A toy's gearbox and motor, about 30 g together, hang under a deck plate, and this piece holds them there. A child fits it from below without tools and must be able to take it off. Heights are from the drive shaft. The gearbox is 18 mm wide, with its floor at −10.5 and its roof against the deck at 12.5; the deck's top face is at 14.5. The deck has two slots, 10.4 mm long, each running from 8.8 to 12.3 mm off the centre plane. A 1.1 mm lead runs along the gearbox's side at height 7.5 and has to be kept from moving pegs, which pass 15.5 mm off the centre plane. We need 200,000 a year.

It has to spring, hold and release, so I make it a U in ABS, moulded in one piece and drawn along its 10 mm width. That way the barbs need no slide.

The arms are 1.8 mm thick and stand 10.4 mm off the centre plane, which leaves 1.4 mm beside the gearbox for the 1.1 mm lead. Their barbs catch 0.8 mm of deck beyond the slot, with 0.1 mm of play above it. Inward there is 1.6 mm before the slot's end, enough to free them.

A long free arm would let go too easily. Each arm therefore has a heel that bears on the gearbox at height 4, about 10.6 mm under the barb. I estimate 8 N to free one, to be tested. The arms end in rounded tabs 3.5 mm above the deck, where finger and thumb squeeze them.

The model, in build123d:

```python
"""Gearbox clip. Drawn across the body: X is the width, Y the height from the cross shaft."""

from build123d import *

DRAFT = 1
POST = (7.5, 13.5)
BOX_HALF = 9
BOX_FLOOR = -10.5
DECK_T = 2
CLIP_W = 10
CLIP_IN = 10.4
CLIP_T = 1.8
CLIP_BARB = 0.8
CLIP_TAB = 3.4
CLIP_PLAY = 0.1
CLIP_HEEL = 4  # each arm bears on the gearbox at this height, so that only its top springs: 8 N free a barb

out, floor, ledge = CLIP_IN + CLIP_T, BOX_FLOOR, POST[1] + DECK_T / 2 + CLIP_PLAY
barb, heel, tip = out + CLIP_PLAY + CLIP_BARB, BOX_HALF + CLIP_PLAY / 2, ledge + CLIP_TAB
with BuildPart() as clip:
    with BuildSketch() as section:
        Polygon((0, floor - CLIP_T), (out, floor - CLIP_T), (out, ledge), (barb, ledge), (barb, ledge + 0.6), (out - 0.2, tip), (CLIP_IN, tip),
                (CLIP_IN, CLIP_HEEL + 2), (heel, CLIP_HEEL + 0.5), (heel, CLIP_HEEL - 0.5), (CLIP_IN, CLIP_HEEL - 0.8), (CLIP_IN, floor), (0, floor), align=None)
        fillet(section.vertices().filter_by(lambda v: abs(v.X - out) < 0.01 and v.Y < 0), CLIP_T + 1)
        fillet(section.vertices().filter_by(lambda v: abs(v.X - CLIP_IN) < 0.01 and v.Y < 0), 1)
        mirror(about=Plane.YZ)
    extrude(amount=CLIP_W / 2, taper=DRAFT / 2)
    mirror(about=Plane.XY)
    with BuildSketch(Plane.YZ):  # the tabs' corners are round
        with Locations((tip, 0)):
            RectangleRounded(2 * (tip - floor), CLIP_W, 2.2, align=(Align.MAX, Align.CENTER))
    extrude(amount=2 * barb, both=True, mode=Mode.INTERSECT)

result = clip.part
```
